Each rotor of a small quadcopter turns on a short upright shaft; 400,000 a year. Heights are in mm from the arm's upper face.

- Two bronze bushes, bore 1.53: one from −7.45 to −5.95, one from −1.3 to 0.2. The arm's cover closes the lower one at −7.45, and the shaft's end must not touch it.
- A plastic crown gear, bore 1.48, is pushed on from above and fills the space from −1.3 down to −5.25 when it touches the upper bush. It needs a firm seat at that lower end.
- The rotor must float by 0.15 before something on the shaft meets the lower bush.
- A plastic rotor hub is pressed on last, from above, once the shaft stands in its bushes. It can grip between 1.1 and 4.5.

The shaft carries 2.6 N mm at most and 0.3 N of lift, at 12,000 rpm. Gear and hub must not slip. It runs in dry air, but may be stored damp and gets no care.

The gear wants a shoulder and the lower bush wants a thrust face, and one collar does both. Between the gear's foot at −5.25 and the bush at −5.95 there is 0.70 mm, so a collar 0.55 mm thick leaves the 0.15 mm of float. It is 2.4 mm across.

At 400,000 a year the collar is upset from stainless wire by cold heading. Turning would start from 2.4 mm bar and cut most of it away. Grade 304 needs no plating, which would alter the fit in the bushes.

The body is 1.5 mm across and runs from −7.2 to 4.5. Above 1.3 it drops to 1.3 mm. The hub's seat is knurled, and those raised crests have to pass up through the 1.53 mm bush; on the full 1.5 mm they wouldn't have room. The gear's seat is knurled too, since smooth steel in plastic could slip. The program draws both seats smooth, so the knurls must be specified before the shaft is made: crests 0.04 mm above the seat, and the gear's knurl wholly below −1.3, clear of the upper bush. Both ends are chamfered to start in bush and hub.

CAD program (build123d, mm):

```python
"""Rotor shaft. Its knurls, under the crown gear and under the hub, are drawn smooth."""

from build123d import *

ARM_H = 8.5
COVER_T = 1.05
ROTOR_FLOAT = 0.15
BUSH_L = 1.5
SHAFT_D, SHAFT_Z, COLLAR_D, COLLAR_H = 1.5, (-7.2, 4.5), 2.4, 0.55
HUB_SEAT_D = 1.3  # its knurl passes through the bush
HUB_FOOT_Z = 1.1
SEAM_Z = COVER_T - ARM_H
COLLAR_Z = (SEAM_Z + BUSH_L + ROTOR_FLOAT, SEAM_Z + BUSH_L + ROTOR_FLOAT + COLLAR_H)


def polygon(points, plane=Plane.XY):
    """A closed sketch; a third number rounds that corner."""
    corners = [p[:2] for p in points]
    clockwise = sum((b[0] - a[0]) * (b[1] + a[1]) for a, b in zip(corners, corners[1:] + corners[:1])) > 0
    with BuildSketch(plane) as sketch:
        Polygon(*(corners[::-1] if clockwise else corners), align=None)
        for x, y, radius in (p for p in points if len(p) == 3):
            fillet(sketch.vertices().sort_by_distance((x, y, 0))[0], radius)
    return sketch.sketch


def shaft_profile():
    r, collar, seat = SHAFT_D / 2, COLLAR_D / 2, HUB_SEAT_D / 2
    low, high = SHAFT_Z
    return [(0, low), (r - 0.2, low), (r, low + 0.3), (r, COLLAR_Z[0]), (collar, COLLAR_Z[0]), (collar, COLLAR_Z[1]), (r, COLLAR_Z[1]),
            (r, HUB_FOOT_Z), (seat, HUB_FOOT_Z + 0.2), (seat, high - 0.15), (seat - 0.15, high), (0, high)]


with BuildPart() as shaft:
    revolve(polygon(shaft_profile(), Plane.XZ), Axis.Z)

result = shaft.part
```
